Paper and tissue reels come to rest against the steel arms of a gripper, and this part keeps the steel from marking them. Each arm is 150 mm wide and ends 425 mm from the hub axis. At 315 and 405 mm from that axis it has M5 threads 56 mm either side of its middle, and the heads of M8 screws, 14 mm across and 4.4 mm high, 32 mm either side. Reels up to 95 mm wide must fit between this part and steel toes that stand 112 mm ahead of the arm. The contact is light, at most the reel's own 294 N, and 36 are needed a year.

Polyethylene is smooth, soft beside steel and does not shed on tissue, and HDPE sheet can be milled without a mould. The pad is as wide as the arm and 130 mm long, out to the arm's end, so the reel meets no steel edge there.

At 10 mm thick it leaves 102 mm up to the toes, 7 mm more than the widest reel. The M8 heads would hold it off the arm, so the back has four pockets, 16 mm across and 5 mm deep. The other 5 mm stays whole over them, and the reel sees a closed face.

Four countersunk M5 screws hold it, with their heads flush. Corners have a 3 mm radius and the front edge a 1 mm chamfer, so a reel that slides across does not catch. The pockets are milled first, then the sheet is turned over for face and outline.

CAD program (build123d, mm):

```python
"""Arm pad. Its back lies on z = 0 and the reel's side is +z; y runs outward along the arm, from the pad's middle, 360 mm from the hub axis."""

from build123d import *

CLEAR = {4: 4.5, 5: 5.5, 6: 6.6, 8: 9, 10: 11, 12: 13.5}  # ISO 273 medium
ARM_W = 150
ARM_OUT = 425
PAD_IN, PAD_T, PAD_R, PAD_EDGE = 295, 10, 3, 1
SCREW_ROWS = (315, 405)  # distances of the screws from the hub axis
PAD_SCREW_X = 56
BLOCK_SCREW_X = 32  # under the pad
PAD_POCKET_D, PAD_POCKET_DEEP = 16, 5  # room for the M8 screw heads
SINK = (Align.CENTER, Align.CENTER, Align.MAX)
UP = (0, 0, 1)
DOWN = (0, 0, -1)
REAR = (0, 1, 0)
RIGHT = (1, 0, 0)
LEFT = (-1, 0, 0)
SIDES = (-1, 1)


def at(x, y, z, way=UP, across=None):
    """A place whose z points that way. Its x points across: if left out, to the right, or to the rear where z points sideways."""
    return Plane((x, y, z), x_dir=across or (REAR if way in (RIGHT, LEFT) else RIGHT), z_dir=way).location


def hole(d, depth, lead=0):
    Cylinder(d / 2, depth, align=SINK, mode=Mode.SUBTRACT)
    if lead:
        Cone(d / 2, d / 2 + lead, lead, align=SINK, mode=Mode.SUBTRACT)


def countersunk(d, depth):
    """For ISO 10642, whose head is 2.24 d."""
    hole(CLEAR[d], depth, lead=1.12 * d - CLEAR[d] / 2)


PAD_MIDDLE = (PAD_IN + ARM_OUT) / 2

with BuildPart() as pad:
    with BuildSketch():
        RectangleRounded(ARM_W, ARM_OUT - PAD_IN, PAD_R)
    extrude(amount=PAD_T)
    chamfer(pad.edges().group_by(Axis.Z)[-1], PAD_EDGE)
    with Locations(*[(side * PAD_SCREW_X, r - PAD_MIDDLE, PAD_T) for side in SIDES for r in SCREW_ROWS]):
        countersunk(5, PAD_T)
    with Locations(*[at(side * BLOCK_SCREW_X, r - PAD_MIDDLE, 0, DOWN) for side in SIDES for r in SCREW_ROWS]):
        hole(PAD_POCKET_D, PAD_POCKET_DEEP)

result = pad.part
```
